Two halves guide a hoist's chain round its load wheel; this is the rear one. Positions are from the wheel's axis (right, up) and the chain's middle plane, where the halves meet.

- Wheel: 85 mm diameter, 38 mm wide.
- Chain: 8 × 24 mm, 26.4 mm wide. The loaded fall hangs at +39, the slack one at −39; both wander 3 mm inward.
- A stripper plate, 6 × 44 mm, lies centrally in the joint below the axis.
- M6 screws pass through to the front half at (±13, −57), (2, −98) and (2, −136).
- Limit paddles swing up to −70 on the slack side and −150 on the loaded side.
- Housing: a seat 22.5 mm behind the joint, at the upper screws; another facing down at −86, from +62 outward, with an M6 thread at +78, 10 mm behind the joint.
- If a limit switch fails, the hook block pushes up with 14.6 kN, half on each guide.
- 3,000 a year.

The guide must steer a chain whose links stand crosswise, and stop the hook block in an emergency. Ductile iron takes both the rubbing and the blow. Sand casting forms the deep ways, which all open toward the joint. Only joint, stripper slot, seats and holes are machined.

Each fall runs in half of a cross-shaped way. One limb is 5.2 mm deep, for links lying in the joint's plane; the other is 14.2 mm deep, for links across it. Both are 3 mm wider toward the middle, where the chain wanders. A slot 3 mm deep takes half of the stripper's thickness.

The guide ends at −68 on the slack side and −149 on the loaded side, just above the swinging paddles. So the chain is led as far as possible.

A ledge on the right bears up against the housing, so the block's push does not hang on the screws alone. It is 20 mm wide and about 16 mm deep: 7.3 kN × 12.5 mm / 830 mm³ = 110 MPa at its root.

CAD program (build123d, mm):

```python
"""Rear chain guide."""

from collections import namedtuple
from functools import cache
from math import ceil, radians, sqrt, tan
from build123d import *

CASE_W = 238
SAND_STOCK = 2
GUIDE_SEAT = -22.5
GUIDE_PAD = (50, 48)
WIRE = 8
LINK_W = 26.4
CHAIN_R = 39
WHEEL_D = 85
GUIDE_HALF, GUIDE_T, GUIDE_TOP, GUIDE_STEP, GUIDE_EDGE, GUIDE_BOTTOM = 62, 20, 58, -68, -10, -149
GUIDE_SCREWS, STRIPPER_SCREWS, WHEEL_ROOM = [(-13, -57), (13, -57)], [(2, -98), (2, -136)], 89
LEDGE_Y, LEDGE_T, LEDGE_ROOT, LEDGE_END = -86, 14, GUIDE_HALF + 1, 86  # a ledge on each guide half bears under the body; it takes side pull and the hook block's push
LEDGE_SCREWS = [(78, -GUIDE_T / 2), (78, GUIDE_T / 2)]
STRIPPER_T = 6
STRIPPER_SLOT = 46
STRIPPER_SEAT = -18.5
WANDER = 3  # the strands run so much further in as a flat link leaves its pocket
CUT = Mode.SUBTRACT
ORIGIN = [(0, 0)]


def outline(*corners):
    """A polygon from corners (x, y), (x, y, radius) or (x, y, -chamfer)."""
    if sum(a[0] * b[1] - a[1] * b[0] for a, b in zip(corners, corners[1:] + corners[:1])) < 0:
        corners = corners[::-1]
    with BuildSketch() as shape:
        Polygon(*[c[:2] for c in corners], align=None)
        for x, y, size in (c for c in corners if len(c) == 3):
            (fillet if size > 0 else chamfer)(shape.vertices().sort_by_distance((x, y, 0))[0], abs(size))
    return shape.sketch


def window(x0, x1, y0, y1, radius=0):
    return outline(*[(x, y, radius) if radius else (x, y) for x, y in ((x0, y0), (x1, y0), (x1, y1), (x0, y1))])


def disc(d, mid=(0, 0)):
    with BuildSketch() as shape:
        with Locations(mid):
            Circle(d / 2)
    return shape.sketch


def pad(sketch, start, end, draft=0, mode=Mode.ADD, on=Plane.XY):
    """Extrudes a sketch between two heights over a plane; with draft it narrows toward the end."""
    solid = Solid.extrude_taper(sketch.face(), (0, 0, abs(end - start)), draft) if draft else Solid.extrude(sketch.face(), (0, 0, abs(end - start)))
    add(on.offset(start) * (solid if end > start else solid.mirror(Plane.XY)), mode=mode)


UNDER = Plane.XZ  # sketch (X, Z), heights toward -Y
Holes = namedtuple("Holes", "kind d start end at on through pitch", defaults=(ORIGIN, Plane.XY, False, None))
COARSE = {3: 0.5, 4: 0.7, 5: 0.8, 6: 1, 8: 1.25, 10: 1.5, 12: 1.75}
DRILL_POINT = 140
LEAD_IN = 0.5


def drilled(holes):
    """Diameter and depth of the drill that makes these holes, or goes before their tap or reamer."""
    depth = abs(holes.end - holes.start)
    if holes.kind == "tap":
        pitch = holes.pitch or COARSE[holes.d]
        return round(holes.d - pitch, 1), depth + 2 * pitch
    return (round(holes.d - 0.3, 1), depth + 1) if holes.kind == "ream" else (holes.d, depth)


def machined(table):
    """Cuts sets of holes: fits get a 30 degree lead-in, blind drilled ones end in the drill's point."""
    cutters = []
    for holes in table.values():
        r, depth = holes.d / 2, abs(holes.end - holes.start)
        side = [(r + LEAD_IN, 0), (r, LEAD_IN * tan(radians(60))), (r, depth)] if holes.kind in ("ream", "seat") else [(r, 0), (r, depth)]
        if holes.kind in ("drill", "tap", "ream") and not holes.through:
            d, deep = drilled(holes)
            side += [(d / 2, depth), (d / 2, deep)] * (deep > depth)
            depth = deep + d / 2 / tan(radians(DRILL_POINT / 2))
        inward = 1 if holes.end > holes.start else -1
        hole = Solid.revolve(Plane.XZ * outline(*[(x, holes.start + inward * z) for x, z in ((0, 0), *side, (0, depth))]).face(), 360, Axis.Z)
        cutters += [holes.on.location * Pos(*spot) * hole for spot in holes.at]
    add(cutters, mode=CUT)


def die_draft(depth):
    """The draft of a die casting's inside wall."""
    return ceil(95 / sqrt(abs(depth))) / 10


def core(sketch, start, end, radius=1.5, draft=None):
    """A drafted prism with a rounded end: a pocket or a boss of a casting."""
    solid = Solid.extrude_taper(sketch.face(), (0, 0, abs(end - start)), draft or die_draft(end - start))
    solid = solid.fillet(radius, solid.faces().sort_by(Axis.Z)[-1].edges())
    return Pos(0, 0, start) * (solid if end > start else solid.mirror(Plane.XY))


def grown(sketch, by):
    return Face(sketch.face().outer_wire().offset_2d(by)) if by else sketch.face()


def cell(room, spot, radius=3.5):
    """The part of a divided sketch round the spot, with its corners rounded."""
    return grown(grown(room.faces().sort_by_distance((*spot, 0))[0], -radius), radius)


def faced(back, front):
    with Locations((0, 0, back - 5), (0, 0, front + 5)):
        Box(2 * CASE_W, 2 * CASE_W, 10, mode=CUT)


def chain_ways(joint, side, *strands, wander=0):
    """Sinks half of the upright links' way round that side of a wheel into a joint face, and half of each strand's cruciform way: its X, and from and to in Y."""
    ways = [core(cell(disc(2 * CHAIN_R + LINK_W + 3) & window(-WHEEL_D, WHEEL_D, -12 * side, WHEEL_D * side), (0, 0)), joint, WIRE / 2 + 1, 1, 2)]
    for x, start, end in strands:
        ways += [core(window(x - half - wander * (x > 0), x + half + wander * (x < 0), start, end, 2), joint, depth, 1, 2) for half, depth in ((LINK_W / 2 + 1.3, WIRE / 2 + 1.2), (WIRE / 2 + 1.5, LINK_W / 2 + 1))]
    add(ways, mode=CUT)


def ledge_holes(spot):
    seat = LEDGE_T - LEDGE_Y
    return {"ledge screw's seat": Holes("recess", 11, seat + SAND_STOCK, seat, [spot], UNDER), "ledge screw": Holes("drill", 6.6, seat, -LEDGE_Y, [spot], UNDER, True)}


REAR_GUIDE_HOLES = {
    **ledge_holes(LEDGE_SCREWS[0]),
    "screw holes": Holes("drill", 6.6, 0, GUIDE_SEAT, GUIDE_SCREWS + STRIPPER_SCREWS, through=True),
    "screw seats": Holes("recess", 11, -GUIDE_T, STRIPPER_SEAT, STRIPPER_SCREWS)}


@cache
def guide_casting(rear):
    low, high = LEDGE_Y - LEDGE_T - SAND_STOCK, LEDGE_Y + SAND_STOCK
    with BuildPart() as part:
        pad(outline((-GUIDE_HALF, GUIDE_STEP, 2), (GUIDE_EDGE, GUIDE_STEP, 3), (GUIDE_EDGE, GUIDE_BOTTOM, 3), (GUIDE_HALF, GUIDE_BOTTOM, 2),
                    (GUIDE_HALF, low, 3), (LEDGE_END, low, 3), (LEDGE_END, high, 3), (GUIDE_HALF, high, 3),
                    (GUIDE_HALF, GUIDE_TOP, GUIDE_TOP), (-GUIDE_HALF, GUIDE_TOP, GUIDE_TOP)), GUIDE_T, -SAND_STOCK, 1.2)
        # rooms for wheel and chain, and the pad on which the guide is screwed to the body
        pad(disc(WHEEL_ROOM + 1.2), -SAND_STOCK, GUIDE_T, 1.5, CUT)
        chain_ways(-SAND_STOCK, 1, (-CHAIN_R, GUIDE_STEP - 5, 0), (CHAIN_R, GUIDE_BOTTOM - 5, 0), wander=WANDER)
        if rear:
            pad(window(-GUIDE_PAD[0] / 2, GUIDE_PAD[0] / 2, GUIDE_STEP + 1, -GUIDE_PAD[1], 3), GUIDE_T, SAND_STOCK - GUIDE_SEAT, 3)
            mirror(about=Plane.XY, mode=Mode.REPLACE)
    return part.part


side = -1
holes = REAR_GUIDE_HOLES

with BuildPart() as part:
    add(guide_casting(side < 0))
    faced(*sorted((0, -side * GUIDE_SEAT)))
    pad(window(-STRIPPER_SLOT / 2, STRIPPER_SLOT / 2, GUIDE_BOTTOM, 0), -STRIPPER_T / 2, STRIPPER_T / 2, mode=CUT)
    pad(window(LEDGE_ROOT, LEDGE_END + 1, LEDGE_Y, 0), -GUIDE_T, GUIDE_T, mode=CUT)
    machined(holes)

result = part.part
```
